Where the turning neck of an outdoor turret enters its fixed base, a lip seal keeps the water out. It needs a guard against rain and jets that turns with the neck.

Heights are from the neck's lower joint face.
- Neck: 139.9 mm across, with an O-ring in a groove centred 34 mm up. It is painted above 40 mm.
- Fixed upstand round the seal: 158 mm across, its top at -4 mm.
- Below the upstand, a fixed cone begins at -12 mm, 168 mm across.
- The neck turns without end at 60 deg/s. Nothing may touch the fixed parts.
- IP66 jets from any side, -30 to 55 °C.
- It must come off for a seal change. 60 a year.

A jet must not find a straight way to the lip, so the guard reaches down over the upstand. The skirt ends at -10 mm, 6 mm below the upstand's top. Inside it is 161 mm across, which leaves 1.5 mm all round, and it runs 2 mm clear of both the upstand's top and the cone.

It is turned from 6061 tube. The outside is 168 mm, in line with the top of the cone. From 27 to 40 mm up, the outside tapers to 145 mm, so water runs off.

The 140 mm bore slides onto the neck and closes on its O-ring, 6 mm below the collar's top edge. The bore ends at 40 mm, where the neck's paint begins, so the collar goes on and comes off from below, with the neck on the bench. Three M5 set screws, 20 mm up in a 14 mm wall, hold it. They sit below the O-ring, on the side it keeps dry, so thread lock has to seal their threads.

CAD program (build123d, mm):

```python
"""Collar."""

import math
from collections import namedtuple
from functools import cache
from build123d import *

Ring = namedtuple("Ring", "bore outer width")                    # here the neck; width: its height
Turned = namedtuple("Turned", "outside inside")                  # (diameter, z) from the lower end to the upper
EDGE = 0.5
DRILL_POINT = 140
BASE_H = 182
NECK_Z = 246
UPSTAND = (158, 60)
NECK = Ring(115, 140, 156)
COLLAR_D, COLLAR_Z, COLLAR_SCREW_Z = 168, (-10, 27, 40), 20
HANGING = (Align.CENTER, Align.CENTER, Align.MAX)


def radial(r, z, degrees):
    return Rot(0, 0, degrees) * Pos(r, 0, z) * Rot(0, 90, 0)


def drill(places, d, depth, blind=False):
    with Locations(*places):
        Cylinder(d / 2, depth, align=HANGING, mode=Mode.SUBTRACT)
        if blind:
            with Locations((0, 0, -depth)):
                Cone(0, d / 2, d / 2 / math.tan(math.radians(DRILL_POINT / 2)), align=HANGING, mode=Mode.SUBTRACT)


def steps(z, *rows):
    """A stepped profile from z upward: each row is a diameter and the z where it ends."""
    starts = [z] + [end for _, end in rows]
    return [point for (d, end), start in zip(rows, starts) for point in ((d, start), (d, end))]


def half_section(profile, edge=EDGE):
    """(radius, z) round a turned piece, up its outside and down its inside, with the square edges broken."""
    loop = [Vector(d / 2, z) for d, z in dict.fromkeys(profile.outside + profile.inside[::-1])]
    points = []
    for before, corner, after in zip(loop[-1:] + loop, loop, loop[1:] + loop[:1]):
        a, b = corner - before, after - corner
        if corner.X > 0 and a.normalized().cross(b.normalized()).Z > 0.99 and min(a.length, b.length) > 3 * edge > 0:
            points += [corner - a.normalized() * edge, corner + b.normalized() * edge]
        else:
            points.append(corner)
    return [(round(p.X, 3), round(p.Y, 3)) for p in points]


def turn(profile, edge=EDGE):
    with BuildSketch(Plane.XZ, mode=Mode.PRIVATE) as section:
        Polygon(*half_section(profile, edge), align=None)
    revolve(section.sketch, Axis.Z)


PAN_SHAFT_TOP = NECK_Z - BASE_H
COLLAR_PROFILE = Turned(steps(COLLAR_Z[0], (COLLAR_D, COLLAR_Z[1])) + [(NECK.outer + 5, COLLAR_Z[2])],
                        steps(COLLAR_Z[0], (UPSTAND[0] + 3, UPSTAND[1] - PAN_SHAFT_TOP + 2), (NECK.outer, COLLAR_Z[2])))
COLLAR_SCREWS = [radial(NECK.outer / 2, COLLAR_SCREW_Z, a) for a in (-120, 0, 120)]


@cache
def make_collar():
    wall = (COLLAR_D - NECK.outer) / 2
    with BuildPart() as part:
        turn(COLLAR_PROFILE)
        drill([screw * Pos(0, 0, wall) for screw in COLLAR_SCREWS], 5, wall + 1)
    return part.part


result = make_collar()
```
